Users turn this part with their fingers, or with a long forked key lowered from above, to work a small water valve in a cramped, damp box. It drives a stem that ends in an 8.5 mm square, 6.5 mm long, standing on a 12.5 mm shoulder. Above the shoulder, a 5/16-18 thread runs from 8.7 to 16 mm and takes a nut 12.7 mm across flats and 4.8 mm high. When the valve is shut, a hexagon nut 28 mm across flats lies 8.6 mm below the shoulder. The torque is up to 4 N m either way. Make 20,000 a year.

A forked key needs arms to push against, and fingers need edges without sharp corners. A flat cross with four arms serves both. It is sand cast in brass CC754S, many to a mould, with 1.5° draft and rounded edges. The eight upright corners at the arm tips lie just where fingers push, and rounding only the top and bottom edges would leave them sharp. They are therefore rounded too, to 1.2 mm.

The cross spans 40.5 mm. At 4 N m two opposite arms each take about 100 N, which is work for the key; fingers manage the lower everyday torque. The arms are 6 mm thick and taper to 11.5 mm wide at the tips.

A square hub adds 3 mm below, making 9 mm in all. That is just more than the 8.7 mm at which the stem's thread starts, so the nut can pull the handle down on its shoulder. The hub's sides lie parallel to those of the square hole and leave more than 3.5 mm of wall.

The hole is 8.6 mm square, 0.1 mm over the stem. A 9 mm pilot is drilled first, so the broach cuts only the corners.

The part in CadQuery (millimetres):

```python
"""Handle."""

import cadquery as cq

DRAFT = 1.5
SQUARE = 8.5
SPAN = 40.5
ARM_T = 6
ARM_TIP_W = 11.5
ARM_ROOT_W = 13.5
ARM_ROOT_R, ARM_TIP_R, ARM_EDGE = 4, 1.2, 0.7
HUB_W, HUB_H, HUB_R = 16.5, 3, 1
SQUARE_PLAY, PILOT_D = 0.1, 9


def handle_casting():
    # Neighbouring arms meet on the diagonals, at (root, root)
    root = ARM_ROOT_W / 2 / (1 + (ARM_ROOT_W - ARM_TIP_W) / SPAN)
    arm = [(SPAN / 2, -ARM_TIP_W / 2), (SPAN / 2, ARM_TIP_W / 2), (root, root)]
    outline = (
        arm
        + [(-y, x) for x, y in arm]
        + [(-x, -y) for x, y in arm]
        + [(y, -x) for x, y in arm]
    )
    cross = (
        cq.Sketch()
        .face(cq.Wire.makePolygon([cq.Vector(x, y, 0) for x, y in outline], close=True))
        # Arm tips, then roots
        .vertices(-cq.selectors.BoxSelector((-10, -10, -1), (10, 10, 1)))
        .fillet(ARM_TIP_R)
        .reset()
        .vertices(cq.selectors.BoxSelector((-10, -10, -1), (10, 10, 1)))
        .fillet(ARM_ROOT_R)
        .reset()
    )
    # Both parts are drawn at their top and narrow downwards
    arms = (
        cq.Workplane("YX", origin=(0, 0, HUB_H + ARM_T))
        .placeSketch(cross)
        .extrude(ARM_T, taper=DRAFT)
        .faces("|Z")
        .edges()
        .fillet(ARM_EDGE)
    )
    square = cq.Sketch().rect(HUB_W, HUB_W, angle=45).vertices().fillet(HUB_R).reset()
    hub = (
        cq.Workplane("YX", origin=(0, 0, HUB_H + ARM_EDGE))
        .placeSketch(square)
        .extrude(HUB_H + ARM_EDGE, taper=DRAFT)
        .faces("<Z")
        .edges()
        .fillet(ARM_EDGE)
    )
    return arms.union(hub)


# Square hole with its pilot
pilot = cq.Workplane("XY").circle(PILOT_D / 2).extrude(HUB_H + ARM_T)
square_hole = (
    cq.Workplane("XY")
    .rect(SQUARE + SQUARE_PLAY, SQUARE + SQUARE_PLAY)
    .extrude(HUB_H + ARM_T)
    .rotate((0, 0, 0), (0, 0, 1), 45)
)

result = handle_casting().cut(pilot.union(square_hole))
```
